A dark border closes the gap between an indoor robot's outer skirt and the floor, and carries a light strip that shines on the floor. 3,000 a year.

Datum: midway between the drive wheels, x right, y rearward, heights from the floor.

- It hangs under a flat plate at 70 mm, which offers M4 threads at (±191, ±112).
- The skirt's lower edge is at 65 mm: a rounded square of 462 × 480 mm outside, 2.5 mm thick. The border must tuck in behind it.
- At least 30 mm must stay free above the floor.
- Tyres 50 mm wide and 165 mm in diameter stand at x ±170.
- Castors at (±100, ±167) sweep a 38 mm radius just under the plate, and 53 mm lower down, at 38 mm above the floor.
- Screw heads up to 3 mm high stand under the plate: three round each castor, 9.5 mm across and 45 mm from its axis, and two beside each floor sensor, 10 mm from its middle.
- Floor sensors look down at (±180, -139) and (±56, ±207).
- The light strip, 4 mm wide and 8 mm high, sticks on from below; its lead rises at (-206, 92).
- Shoes and mops hit it.

A closed ring with a curved plan, a visible face and a fixing flange is one moulding in black ABS, 2.5 mm thick. Bent strip would need joints and separate lugs.

The shape is an upturned pan, from 35 to 70 mm above the floor. Its side leans in by 2.5 mm over that height, about 4 degrees, which releases it from the mould. It also takes the top edge inside the skirt, with about 1.2 mm of gap where they overlap. A 6 mm radius rounds the top edge. Inside, the side clears the castors' widest sweep by about 5 mm.

The flange under the plate reaches 35 mm in from the base's outline. It is cut away for the tyres, for each castor's sweep and screw heads (86 × 82 mm, turned 16 degrees to follow the edge) and for the sensors' view and screw heads. What remains gives the light strip a flat seat.

Four 5.5 mm holes take the M4 screws; the extra play absorbs the scatter of so large a moulding. A button head alone, 7.6 mm across, would overlap such a hole by only 1 mm, and by 0.3 mm on one side once the play is used up, which is too little when shoes hit the border. Each screw therefore needs a steel washer under its head, 12 mm across and 1 mm thick. It overlaps the hole by 3.2 mm, and still by 2.3 mm once the play is used up. The flange has room for it: its inner edge is 6.9 mm from the screw's axis. The model doesn't have these washers yet. A 14 mm hole passes the strip's lead.

CAD program (CadQuery, mm):

```python
"""Bottom rim."""

import math
import cadquery as cq

WALL, DRAFT, FLANK = 2.5, 3, 24  # moulded ABS; the plan is drawn in a front and a rear half, which meet at y = 0 (the seam below) in straight flanks that lean 3 degrees
BASE_HALF_W, BASE_HALF_L, BASE_FULL = 231, 240, (1.25, 0.56)  # fullness of the plan, along and across
RIM_Z0, RIM_INSETS, RIM_EDGE_R, RIM_FLANGE = 35, (1.6, 4.1), 6, 35
WHEEL_D = 165
WHEEL_W = 50
TRACK = 340
CASTOR_AT = (100, 167)
CASTOR_RELIEF, RELIEF_TURN = (86, 82), 16  # in the rim's flange, along its edge
PLATE_Z = 70
PLATE_T = 3
PLATE_TOP = PLATE_Z + PLATE_T
RIM_SCREWS = (191, 112)
DROP_SENSORS = [(-180, -139, -66), (-56, -207, 0), (56, -207, 0), (180, -139, 66), (-56, 207, 180), (56, 207, 180)]  # x, y, turn; each just outside a castor's swing
GLOW_FEED = (-206, 92)
GLOW_HOLE = 14
CLEAR = {3: 3.4, 4: 4.5, 5: 5.5, 6: 6.6, 10: 10.5}


def tan(degrees):
    return math.tan(math.radians(degrees))


def corners(x, y):
    return [(i * x, j * y) for j in (-1, 1) for i in (-1, 1)]


def turned_at(rows):
    """Places in the plan from rows of x, y and turn."""
    return [cq.Location((x, y, 0), (0, 0, 1), turn) for x, y, turn in rows]


def half_line(half_w, depth, side, full):
    """Points of half of a plan, from flank to flank. side: -1 front, 1 back."""
    x, reach = half_w - FLANK * tan(DRAFT), depth - FLANK
    poles = [(x, FLANK), (x - full[0] * reach * tan(DRAFT), FLANK + full[0] * reach), (full[1] * x, FLANK + (1.6 - full[0] / 2) * reach)]
    right = [(px, side * py) for px, py in [(half_w, 0), *poles]]
    left = [(-px, py) for px, py in right[::-1]]
    return right + left


def fuller(full, inset):
    """An inner outline has tighter corners, which keeps the wall even."""
    return full[0], full[1] + 0.004 * inset


def base_plan(inset, z=0):
    back, front = [half_line(BASE_HALF_W - inset, BASE_HALF_L - inset, side, fuller(BASE_FULL, inset)) for side in (1, -1)]
    front = front[::-1]
    return (
        cq.Workplane("XY", origin=(0, 0, z))
        .moveTo(*back[0])
        .lineTo(*back[1])
        .bezier(back[2:7], includeCurrent=True)
        .lineTo(*back[7])
        .lineTo(*front[1])
        .bezier(front[2:7], includeCurrent=True)
        .close()
    )


def rim_body(wall=0, past=0):
    """An upturned pan on the base's plan, with a drafted side and a round top edge."""
    slope = (RIM_INSETS[1] - RIM_INSETS[0]) / (PLATE_Z - RIM_Z0)
    plans = [base_plan(RIM_INSETS[0] + slope * (z - RIM_Z0) + wall, z).val() for z in (RIM_Z0 - past, PLATE_Z - wall)]
    body = cq.Workplane(obj=cq.Solid.makeLoft(plans, True))
    return body.faces(">Z").edges().fillet(RIM_EDGE_R - wall)


RIM_HOLES, CASTORS = corners(*RIM_SCREWS), corners(*CASTOR_AT)
DROP_PLACES = turned_at(DROP_SENSORS)


def rim_opening():
    wells = turned_at([(-TRACK / 2, 0, 0), (TRACK / 2, 0, 0)])
    reliefs = turned_at([(x, y, -math.copysign(RELIEF_TURN, x * y)) for x, y in CASTORS])
    sensors = [place * cq.Location((0, 8, 0)) for place in DROP_PLACES]
    opening = base_plan(RIM_FLANGE).extrude(PLATE_TOP)
    for width, length, r, places in [
        (WHEEL_W + 10, WHEEL_D + 16, 12, wells),
        (*CASTOR_RELIEF, 12, reliefs),
        (30, 30, 4, sensors),
    ]:
        pocket = cq.Workplane("XY").box(width, length, PLATE_TOP, centered=(True, True, False)).edges("|Z").fillet(r)
        for place in places:
            opening = opening.union(cq.Workplane(obj=pocket.val().moved(place)))
    return opening


glow_hole = cq.Workplane("XY", origin=(0, 0, PLATE_Z)).moveTo(*GLOW_FEED).circle(GLOW_HOLE / 2).extrude(-(WALL + 1))
screw_holes = cq.Workplane("XY", origin=(0, 0, PLATE_TOP)).pushPoints(RIM_HOLES).circle(CLEAR[5] / 2).extrude(-10)  # wide for M4, for the moulding's scatter; a 12 mm washer goes under each head

rim = (
    rim_body()
    .cut(rim_body(WALL, 2))
    .cut(rim_opening())
    .cut(glow_hole)
    .cut(screw_holes)
)

result = rim
```
